- Stands across a track's side frame, a channel open below, and keeps its two walls from spreading or leaning.
- Inner faces of the walls: 144 mm apart. Heights from the ground: underside of the top plate 517 mm, its upper face 525. The inside corners have a 16 mm radius.
- The top plate has a seam along its middle, which may be slotted to suit.
- Below it run track rollers, whose flanges reach up to 205 mm, on axles at 145 mm. Strips along the walls end at 195 mm.
- When the machine turns on the spot, each roller pushes the walls sideways with about 3 kN.
- Mud and water; it is welded in and painted with the frame.
- 200 a year.

A flat plate does this job: 8 mm S355, the kind of steel that welds readily to the walls, laser-cut with no further work.

It fills the channel's 144 mm and reaches down to 215 mm, 10 mm above the roller flanges. So only 70 mm of wall hangs free between the rib and the line of the axles. With the top plate alone it would be 372 mm.

The upper corners are cut off by 16 mm to clear the folds. Between them a tab, 60 mm wide and 8 mm high, stands in a slot of the top seam. It places the rib without a jig and is welded from above, flush with the top. The plate also has an 80 mm hole, centred 424 mm above the ground.

The part in build123d (millimetres):

```python
"""Rib."""

from build123d import *

IDLER_Z = 424
FRAME_HALF = 80
SKIRT_T = 8
FOLD_R = 16
FRAME_TOP = 525
INSIDE = FRAME_HALF - SKIRT_T
RIB_T = 8
RIB_BOTTOM = 215
RIB_HOLE_D = 80
RIB_TAB_W = 60


def bulkhead(thickness, *holes):
    """A plate across the channel, drawn with y up from IDLER_Z, 424 mm above the ground; its upper corners clear the folds, and its tab is welded from above. Each hole is a diameter and a place."""
    with BuildPart() as plate:
        with BuildSketch() as flat:
            with Locations((0, RIB_BOTTOM - IDLER_Z)):
                Rectangle(2 * INSIDE, FRAME_TOP - SKIRT_T - RIB_BOTTOM, align=(Align.CENTER, Align.MIN))
            chamfer(flat.vertices().group_by(Axis.Y)[-1], FOLD_R)
            with Locations((0, FRAME_TOP - IDLER_Z)):
                Rectangle(RIB_TAB_W, SKIRT_T, align=(Align.CENTER, Align.MAX))
            for d, place in holes:
                with Locations(place):
                    Circle(d / 2, mode=Mode.SUBTRACT)
        extrude(amount=-thickness)
    return plate.part


result = bulkhead(RIB_T, (RIB_HOLE_D, (0, 0)))
```
